This inboard half of a robot's wheel hub, ten a year, joins four legs to a bearing sleeve and passes 0.8 N m. Heights count outward from the legs' inner face, angles from one leg: the legs, 13.2 wide and 8 thick, have 5.3 mm sockets 4 deep at radii 22 and 28.5, each with a 2.2 mm thread-forming screw that ends at height -0.6; the sleeve, 30 across, has an inboard flange with three M2 threads on a 36 circle from 15°. A 34.4 mm drive ring turns between heights 0.3 and 7.7; its 7.2 wide arms at 135° and 315°, with plungers out to radius 27.3, must stop after 8° each way, and its forks at 45° and 225° (radius 25.9, height 5.7 up) hold springs 4.8 x 10 at radius 23, height 6.7. There too the cover's tabs, 8 x 2 from radius 26.5, reach down to -0.5 with radial screws of the same kind, 4.5 into this part, at height 2.2, and a 3 x 2 magnet must face inboard at radius 24.2, 45°.

So many pockets at different heights would take several millings; sintered PA12 prints them in one piece. The bearing fits stay in the sleeve, so the disc only needs a 30.3 mm clearance bore and three countersunk holes.

A 64 x 2.5 mm disc carries a 57 mm spacer, 8 high like the legs. Four pockets, 13.5 wide, hold the legs against turning. Eight bosses, 5 x 4 mm, enter their sockets and take the shear, so the screws only clamp.

The middle is cleared to 39.4 mm for the drive ring. Two slots for its arms widen by 8° a side, and their flanks are the stops. Above height 5.4 the room opens to 52.4 mm for the forks, with troughs 10 mm long whose ends push the springs. Notches with radial pilot holes receive the cover's tabs. The magnet's pocket is 2.4 deep, so it sits 0.4 under the surface.

CAD program (FreeCAD, mm):

```python
"""Inner disc. The face that the legs lie on is z = 0. The spider is the drive ring with its arms and forks, the outer disc is the cover."""

import math
import FreeCAD as App
import Part
from FreeCAD import Vector

SLIP = 0.15  # a side, between printed faces
EDGE = 0.3  # lead-in of turned pieces and their seats
PILOT = 1.8
M2_HOLE = 2.4
M2_SINK = 4.5
CLUTCH_AT = 71.5
PLUNGER_ANGLE = 135
SPIDER_T = 7.4
SPIDER_ARM_W = 7.2
FORK_T = 2
FORK_R = 25.9
FORK_PLAY = 0.3
CUSHION_R, CUSHION_RANGE = 23, 8  # the spider's arms then meet the disc
CUSHION_D = 4.8
CUSHION_L = 10
CUSHION_AT = CLUTCH_AT + (SPIDER_T - FORK_T) / 2
TRACK, SPOKES = 143, 4
HUB_D = 64
DISC_T = 2.5
SPOKE_W = 13.2
SPOKE_T = 8
SPOKE_AT = (TRACK - SPOKE_T) / 2
SPOKE_SCREWS = (22, 28.5)
SPOKE_BOSS_D = 5
SPOKE_BOSS_H = 4
SLEEVE_D = 30
SLEEVE_PCD = 36
SLEEVE_SCREWS = 3
SLEEVE_SCREW_ANGLE = 15
SPACER_D = 57
SPIDER_ROOM_D = 39.4
PLUNGER_ROOM_D = 55.2
TAB_R, TAB_W, TAB_T, TAB_H, TAB_SCREW_H, TAB_ANGLE = 26.5, 8, 2, 8.5, 2.2, 45  # two screws in the gap between the discs hold the outer one by its tabs
MAGNET_D, MAGNET_T, MAGNET_R, MAGNET_ANGLE, MAGNET_SUNK = 3, 2, 24.2, 45, 0.4
Z = Vector(0, 0, 1)


def boss(d, length, along, *points):
    """A round boss from each point."""
    return [Part.makeCylinder(d / 2, length, p, along) for p in points]


def hole(shape, d, depth, along, *points):
    """A flat-bottomed hole from each point."""
    return shape.cut(boss(d, depth, along, *points))


def lead_in(shape, d, size, along, *points):
    """A chamfer at the mouth of a hole."""
    return shape.cut([Part.makeCone(d / 2 + size, d / 2, size, p, along) for p in points])


def sunk_hole(shape, d, head, depth, along, *points):
    """A countersunk hole from each point."""
    shape = hole(shape, d, depth, along, *points)
    return lead_in(shape, d, (head - d) / 2, along, *points)


def ring_of(d, count, z=0, start=45):
    angles = [math.radians(start + k * 360 / count) for k in range(count)]
    return [Vector(d / 2 * math.cos(a), d / 2 * math.sin(a), z) for a in angles]


def sleeve_screws(z):
    return ring_of(SLEEVE_PCD, SLEEVE_SCREWS, z, start=SLEEVE_SCREW_ANGLE)


def spring_windows(shape, z):
    """Troughs for the two springs, as long as the windows for them in the drive ring's forks."""
    for p in ring_of(2 * CUSHION_R, 2, z, start=PLUNGER_ANGLE - 90):
        along = Z.cross(p)
        along.normalize()
        shape = hole(shape, CUSHION_D + 2 * SLIP, CUSHION_L, along, p - along * (CUSHION_L / 2))
    return shape


def tapered(x0, w0, x1, w1):
    return [Vector(x0, -w0 / 2, 0), Vector(x1, -w1 / 2, 0), Vector(x1, w1 / 2, 0), Vector(x0, w0 / 2, 0)]


def turned(shape, count, start=0):
    """Copies of a shape, evenly spaced around the axis."""
    return [shape.rotated(Vector(0, 0, 0), Z, start + k * 360 / count) for k in range(count)]


bosses = [p for r in SPOKE_SCREWS for p in ring_of(2 * r, SPOKES, start=0)]
fork_room_z = CUSHION_AT - FORK_T / 2 - FORK_PLAY - SPOKE_AT
swing = math.radians(CUSHION_RANGE)
width = SPIDER_ARM_W / math.cos(swing)
points = tapered(0, width, SPACER_D, width + 2 * SPACER_D * math.tan(swing))
arm_room = Part.Face(Part.makePolygon(points + points[:1])).extrude(Vector(0, 0, SPOKE_T))
arm_room = arm_room.common(Part.makeCylinder(PLUNGER_ROOM_D / 2, SPOKE_T))

# spacer with four pockets, and the room of the spider, whose arms stop against it
pocket_w = SPOKE_W + 2 * SLIP
pocket = Part.makeBox(SPACER_D, pocket_w, SPOKE_T, Vector(0, -pocket_w / 2, 0))
spacer = Part.makeCylinder(SPACER_D / 2, SPOKE_T)
spacer = spacer.cut(Part.makeCylinder(SPIDER_ROOM_D / 2, SPOKE_T))
spacer = spacer.cut(turned(arm_room, 2, PLUNGER_ANGLE))
spacer = spacer.cut(turned(pocket, SPOKES))

disc = Part.makeCylinder(HUB_D / 2, DISC_T, Vector(0, 0, -DISC_T))
disc = disc.fuse(spacer).removeSplitter()
disc = hole(disc, 2 * (FORK_R + FORK_PLAY), SPOKE_T, Z, Vector(0, 0, fork_room_z))
disc = spring_windows(disc, CUSHION_AT - SPOKE_AT)
disc = disc.fuse(boss(SPOKE_BOSS_D, SPOKE_BOSS_H, Z, *bosses)).removeSplitter()
disc = hole(disc, PILOT, SPOKE_BOSS_H + 1.4, -Z, *[Vector(p.x, p.y, SPOKE_BOSS_H) for p in bosses])

# The sleeve's bore and screws; notches and pilot holes for the outer disc's tabs
disc = sunk_hole(disc, SLEEVE_D + 2 * SLIP, SLEEVE_D + 2 * (SLIP + EDGE), DISC_T, Z, Vector(0, 0, -DISC_T))
disc = sunk_hole(disc, M2_HOLE, M2_SINK, DISC_T, -Z, *sleeve_screws(0))
notch_w = TAB_W + 2 * SLIP
notch_h = TAB_H + 0.3
notch = Part.makeBox(TAB_T + 2 * SLIP, notch_w, notch_h, Vector(TAB_R, -notch_w / 2, SPOKE_T - notch_h))
disc = disc.cut(turned(notch, 2, TAB_ANGLE))
notch = Part.makeBox(2 * TAB_T, notch_w, SPOKE_T - fork_room_z, Vector(TAB_R - TAB_T, -notch_w / 2, fork_room_z))
disc = disc.cut(turned(notch, 2, TAB_ANGLE))
for p in ring_of(2 * TAB_R, 2, TAB_SCREW_H, start=TAB_ANGLE):
    disc = hole(disc, PILOT, 5.2, Vector(-p.x, -p.y, 0), p)
disc = hole(disc, MAGNET_D + 2 * SLIP, MAGNET_T + MAGNET_SUNK, Z, *ring_of(2 * MAGNET_R, 1, -DISC_T, start=MAGNET_ANGLE))

result = disc.removeSplitter()
Part.show(result)
```
